The outer face of a cart's right chain case needs a removable lid; it is the widest point of the cart and scrapes along door frames. In mm from the frame's front and the floor, the case's outline has a top at 246 and upright sides at 386, down to 152, and at 464, down to 201. The front side then slopes to a chin at (416, 75), and straight lines from the chin and from the rear side run into a 35.5 radius about (468.8, 86). The top corners and the chin are rounded to 9, the bends at 152 and 201 to 27. Brass M3 inserts, 6 deep, wait at (397, 232), (454, 232), (420, 93) and (497.5, 93). Two key channels, 14 wide, enter the outline's edge and end at (401, 147) and (431, 72); both must stay open. Splashes and dust are usual. The cart takes one, so 100 are made a year.

Scraping along door frames means that nothing may stand proud. I make the lid a flat 4 mm plate with a 2 mm bevel round its outer edge, so it slides off an obstacle. The bevel continues round the two key channels, which are cut right through.

The four screws are M3 pan heads. Counterbores 7 mm wide and 2.4 mm deep bring the heads flush and leave 1.6 mm of nylon under them. An M3 × 8 screw then reaches through the full 6 mm insert. The holes are 3.4 mm, which absorbs the small errors of printed parts.

A 0.7 mm chamfer on the inner edge makes an even seam with the case, where a slight mismatch does not show. At this volume PA12 powder printing needs no tool, and it gives the bevelled channels at no extra work.

CAD program (build123d, mm):

```python
"""Case lid right. X runs back from the frame's front and Y up from the floor; Z = 0 lies on the case, and the outer face is at Z = -4."""

import functools
import math
from build123d import *

CLEAR = {3: 3.4, 4: 4.5, 5: 5.5, 6: 6.6, 8: 8.4}
MOTOR_Y, MOTOR_Z = 425, 202
SIDE_PITCH = 8
SIDE_LINKS = 46
SIDE_TEETH = 15
DRIVE_Z = 86
DRIVE_Y = MOTOR_Y + math.sqrt(((SIDE_LINKS - SIDE_TEETH) / 2 * SIDE_PITCH) ** 2 - (MOTOR_Z - DRIVE_Z) ** 2)
CASE_HALF, CASE_TOP, CASE_R, CASE_CORNER = 39, 246, 35.5, 9
CASE_KNEE_Z, CASE_CHIN, CASE_NECK_Z = 152, (416, 75), 201
LID_THICK = 4
LID_BEVEL = 2
LID_SEAM = 0.7
CHANNELS, CHANNEL_D = (((401, 147), 185), ((431, 72), 215)), 14  # mounting screw, and the way that its channel opens
LID_SCREWS = ((397, 232), (454, 232), (420, 93), (497.5, 93))
LID_SINK = 2.4
LID_SINK_D = 7


def polar(r, degrees):
    return Vector(r * math.cos(math.radians(degrees)), r * math.sin(math.radians(degrees)))


def tangent(point, centre, r, side):
    """Where a line from the point touches the circle; side 1 is anticlockwise from the point."""
    reach = Vector(point) - Vector(centre)
    return Vector(centre) + polar(r, math.degrees(math.atan2(reach.Y, reach.X) + side * math.acos(r / reach.length)))


def corners(sketch, *points):
    return [sketch.vertices().sort_by_distance(Vector(point))[0] for point in points]


DRIVE = Vector(DRIVE_Y, DRIVE_Z)


@functools.cache
def case_outline():
    rear, front = MOTOR_Y + CASE_HALF, MOTOR_Y - CASE_HALF
    neck, knee, top = (rear, CASE_NECK_Z), (front, CASE_KNEE_Z), [(rear, CASE_TOP), (front, CASE_TOP)]
    lower, upper = tangent(CASE_CHIN, DRIVE, CASE_R, 1), tangent(neck, DRIVE, CASE_R, -1)
    with BuildSketch() as outline:
        with BuildLine():
            Polyline(upper, neck, *top, knee, CASE_CHIN, lower)
            ThreePointArc(lower, DRIVE - (0, CASE_R), upper)
        make_face()
        fillet(corners(outline, *top, CASE_CHIN), CASE_CORNER)
        fillet(corners(outline, neck, knee), 3 * CASE_CORNER)
    return outline.sketch


def case_channels(grow=0):
    """Open channels down the case's front, through which a key reaches the mounting screws."""
    with BuildSketch() as channels:
        for at, way in CHANNELS:
            SlotCenterPoint(Vector(at) + polar(CHANNEL_D, way), at, CHANNEL_D + 2 * grow)
    return channels.sketch


def make_case_lid_left():
    """Its bevel runs on round the channels, and a smaller one marks the seam to the case."""
    outline, channels, mouths = case_outline(), case_channels(), case_channels(LID_BEVEL)
    with BuildPart() as lid:
        extrude(outline, LID_THICK, dir=(0, 0, 1))
        chamfer(lid.faces().sort_by(Axis.Z)[-1].edges(), LID_BEVEL)
        chamfer(lid.faces().sort_by(Axis.Z)[0].edges(), LID_SEAM)
        extrude(channels, LID_THICK, dir=(0, 0, 1), mode=Mode.SUBTRACT)
        extrude(Plane.XY.offset(LID_THICK) * mouths, LID_BEVEL, dir=(0, 0, -1), taper=45, mode=Mode.SUBTRACT)
        with Locations(*[(y, z, LID_THICK) for y, z in LID_SCREWS]):
            CounterBoreHole(CLEAR[3] / 2, LID_SINK_D / 2, LID_SINK)
    return lid.part


with BuildPart() as lid:
    add(mirror(make_case_lid_left(), Plane.XY, mode=Mode.PRIVATE))

result = lid.part
```
